Background: this frame carries a robot's head above the drive that turns the neck. The datum is the turning axis at the drive's output face; x is forward, y left, z up, in mm.

Requirements:
- Output below: pilot 16, six M3 on a 26 circle, one 2 mm dowel.
- A second servo nods the head through a rod. Its axis runs along y at x 0, z 33; its mounting face is at y −17 and its 45 mm body lies toward +y. Spigot 34, four M2.5 on a 40.5 circle. The middle of the rod's thickness lies at y −31.25.
- Head pivot at x 0, z 206: a bush of 12 outside and 14 long, its outer end at y −22.
- Neck cover: two M3 threads facing backward at x −36, y −15, z 100 and 150.
- Load: 440 N up or down at the pivot.
- 60 a year.

One milled piece of 7075-T6 keeps the turning axis, servo and pivot in line without joints that could work loose.

A 5 mm foot bolts to the output. From its side rises an upright that is also 5 mm thick as far as z = 60, because the nodding servo lies against it there and needs the room. Above the servo it thickens to 14 mm, which is the length of the pivot's bush and gives the rear edge enough width for the cover's M3 threads.

At the servo's 34 mm bore, about 34 mm of plate width remains. The rod runs outside the pivot, so the head also twists the pivot sideways: the 440 N bends the plate as if it acted in the rod's line, 11.75 mm off the middle of its 5 mm thickness. Pull and bending together give about 39 MPa, against a yield strength of about 500, so stiffness matters more than strength. That is why the upright is broad, 84 mm from front to back, with a rounded window through its middle to save weight. Hollow corners lead the foot into the upright.

The part in FreeCAD (millimetres):

```python
"""Neck frame, in the robot's coordinates: the brief's datum lies at x 22, y 0, z 1380."""

import math
import FreeCAD as App
import Part
from FreeCAD import Vector

NECK_X, NOD_Z = 22, 1586
PITCH = {2: 0.4, 2.5: 0.45, 3: 0.5, 4: 0.7, 5: 0.8, 6: 1, 8: 1.25}
CLEARANCE = {2: 2.4, 2.5: 2.9, 3: 3.4, 4: 4.5, 5: 5.5, 6: 6.6, 8: 9}
COUNTERBORE = {2: 4.3, 2.5: 5.2, 3: 6.2, 4: 8, 5: 9.5, 6: 11}
LEAD_IN = 0.5


class D:
    """A joint module. z is its axis, z = 0 its mounting face; the output stands proud of the plate that it is screwed to."""

    plate = 5
    spigot = 34
    mount = (4, 2.5, 40.5, 5.5)  # count, thread, circle, engagement
    flange = 32
    pilot = 16
    bolts = (6, 3, 26, 6)
    dowel = 2
    face = plate + 2


TORSO_TOP = 1373
NECK_SERVO_Z = 1413
NECK_SIDE = -17
NECK_HUB = 14
NAPE_SCREWS, NAPE_X = (1480, 1530), -14

Z_AXIS = Vector(0, 0, 1)
BEHIND = Vector(-1, 0, 0)
MINUS_Y = Vector(0, -1, 0)
FLIP = App.Placement(Vector(), App.Rotation(Vector(1, 0, 0), 180))


def frame(origin=(0, 0, 0), z=Z_AXIS):
    """A place: its origin, and where its z points."""
    return App.Placement(Vector(*origin), App.Rotation(Z_AXIS, z))


def outline(place, *corners):
    """A face like a belt round pulleys (x, y, radius), anticlockwise: no radius is a sharp corner, a negative one is hollow."""
    pulleys = [(Vector(c[0], c[1], 0), c[2] if len(c) > 2 else 0) for c in corners]
    spans, edges = [], []
    for (a, ra), (b, rb) in zip(pulleys, pulleys[1:] + pulleys[:1]):
        lean = math.degrees(math.acos((ra - rb) / (b - a).Length))
        out = App.Rotation(Z_AXIS, -lean).multVec((b - a).normalize())
        spans.append((a + out * ra, b + out * rb, out))
    for (start, end, out), (onward, _, after), (centre, r) in zip(spans, spans[1:] + spans[:1], pulleys[1:] + pulleys[:1]):
        edges.append(Part.LineSegment(start, end).toShape())
        if (onward - end).Length > 1e-4:
            turn = math.degrees(math.atan2(out.cross(after).z, out.dot(after))) % 360 - (360 if r < 0 else 0)
            middle = centre + App.Rotation(Z_AXIS, turn / 2).multVec(out) * r
            edges.append(Part.Arc(end, middle, onward).toShape())
    return Part.Face(Part.Wire(edges)).transformed(place.toMatrix())


def side_view(y):
    """x forward and z up, seen from the right, at that y; extrusions run toward -y."""
    return frame((0, y, 0), MINUS_Y)


def circle_of(count, d, z=0):
    """Places on a bolt circle; they straddle the x axis."""
    return [App.Placement(Vector(), App.Rotation(Z_AXIS, (180 + 360 * k) / count)) * frame((d / 2, 0, z)) for k in range(count)]


def hole(shape, places, *steps, lead=0):
    """Cuts stepped holes, (diameter, depth) from the mouth along -z of each place."""
    top = 0
    if lead:
        r = steps[0][0] / 2
        shape = shape.cut([Part.makeCone(r + lead, r, lead, p.Base, p.Rotation.multVec(-Z_AXIS)) for p in places])
        top = lead
    for d, depth in steps:
        shape = shape.cut([Part.makeCylinder(d / 2, depth - top, p.multVec(Vector(0, 0, -top)), p.Rotation.multVec(-Z_AXIS)) for p in places])
        top = depth
    return shape


def tap(shape, places, d, engagement):
    """Blind threads: tapped 1.5 pitches past the screw's tip, and drilled 2 more."""
    depth = engagement + 1.5 * PITCH[d]
    return hole(shape, places, (d, depth), (d - PITCH[d], depth + 2 * PITCH[d]))


def clear(shape, places, d, through, sunk=False):
    return hole(shape, places, *([(COUNTERBORE[d], d + 0.2)] if sunk else []), (CLEARANCE[d], through))


def seat(shape, m, place):
    """In a plate: the pilot bore and sunk screws that hold a module's housing."""
    shape = hole(shape, [place * FLIP], (m.spigot, m.plate), lead=LEAD_IN)
    return clear(shape, [place * p for p in circle_of(m.mount[0], m.mount[2], m.plate)], m.mount[1], m.plate, sunk=True)


def hub(shape, m, place, thick):
    """In a link: the pilot bore, dowel hole and screws for a module's output."""
    under = place * frame((0, 0, m.face)) * FLIP
    shape = hole(shape, [under], (m.pilot, thick), lead=LEAD_IN)
    shape = hole(shape, [under * frame((m.bolts[2] / 2, 0, 0))], (m.dowel + 0.02, thick))
    return clear(shape, [place * p for p in circle_of(m.bolts[0], m.bolts[2], m.face + thick)], m.bolts[1], thick)


NECK_YAW = frame((NECK_X, 0, TORSO_TOP))
NECK_PITCH = frame((NECK_X, NECK_SIDE, NECK_SERVO_Z), MINUS_Y)
NECK_OUT = NECK_SIDE - D.plate


def nape_screws():
    return [frame((NAPE_X, NECK_OUT + NECK_HUB / 2, z), BEHIND) for z in NAPE_SCREWS]


r, face = D.flange / 2 + 3, TORSO_TOP + D.face

neck = outline(side_view(NECK_OUT + NECK_HUB), (NECK_X - r, face), (NECK_X + r, face), (NECK_X + r + 8, face + 7, -8), (58, 1432, 12), (60, 1500, 10), (NECK_X, NOD_Z, 13),
               (NAPE_X + 10, 1545, 10), (NAPE_X + 10, 1425, 10), (NECK_X - r - 8, face + 7, -8)).extrude(MINUS_Y * NECK_HUB)
neck = neck.cut(Part.makeBox(150, NECK_HUB, NECK_SERVO_Z + 27 - face, Vector(-50, NECK_SIDE, face)))
foot = outline(frame((0, 0, face)), (NECK_X, 0, r), (NECK_X - r, NECK_OUT), (NECK_X + r, NECK_OUT)).extrude(Z_AXIS * D.plate)
neck = neck.fuse(foot).removeSplitter()
window = outline(side_view(0), (30, 1474, 24), (49, 1456, 6), (50, 1508, 6), (6, 1520, 6), (6, 1488, 6)).extrude(MINUS_Y * 30)
neck = neck.cut(window)
neck = seat(neck, D, NECK_PITCH)
neck = hub(neck, D, NECK_YAW, D.plate)
neck = hole(neck, [frame((NECK_X, NECK_OUT, NOD_Z), MINUS_Y)], (12 - 0.02, NECK_HUB))
neck = tap(neck, nape_screws(), 3, 6)

result = neck
Part.show(result)
```
